- One of two small wheels that hold a suction nozzle at its set height over a tank floor.
- It turns on a fixed steel sleeve, 7.85 across and 10 long, between two washers 10 across.
- With the nozzle's arm level, the sleeve can be set from 9.4 to 14.5 above the floor. At 13 the nozzle has its normal gap.
- The nozzle's fittings begin 18 ahead of the sleeve's axis.
- Normal load about 7 N; at worst the whole vehicle is set down on one wheel, 118 N.
- It must roll over laps 8 high without marking the tank's coating.
- Under water, with silt and no grease; 24 a year.

Acetal runs on wet steel without grease and is soft enough for a painted floor, so the wheel needs no bush or tyre. It is turned from rod.

The diameter is 26 mm. That puts the axle at 13 mm for the normal gap, with adjustment left both ways, and keeps 5 mm to the nozzle's fittings. The axle also stands 5 mm above an 8 mm lap, so the wheel can climb it.

The 8 mm bore has 0.15 mm of play for silt. At 9.6 mm wide, the wheel has 0.4 mm of end play on the 10 mm sleeve, so clamping the washers cannot pinch it. Even 118 N presses the bore with only 118 ÷ (8 × 9.6) = 1.5 MPa. The rims have 1.5 mm chamfers.

The part in build123d (millimetres):

```python
"""Gauge wheel."""

from build123d import *

SLEEVE_BORE = 8
GAUGE_D = 26
GAUGE_W = 9.6


def half_section(outside, bore=()):
    """The section of a turned piece from its (diameter, z) rows, both in rising z."""
    inside = bore or [(0, outside[0][1]), (0, outside[-1][1])]
    with BuildSketch(Plane.XZ) as section:
        Polygon(*[(d / 2, z) for d, z in [*outside, *inside[::-1]]], align=None)
    return section.sketch


def barrel(d, z0, z1, edge=0.5):
    """Rows of a cylinder with both edges broken."""
    return [(d - 2 * edge, z0), (d, z0 + edge), (d, z1 - edge), (d - 2 * edge, z1)]


GAUGE_OUTSIDE = barrel(GAUGE_D, 0, GAUGE_W, 1.5)
GAUGE_BORE = [(SLEEVE_BORE, 0), (SLEEVE_BORE, GAUGE_W)]

with BuildPart() as wheel:
    revolve(half_section(GAUGE_OUTSIDE, GAUGE_BORE), Axis.Z)

result = wheel.part
```
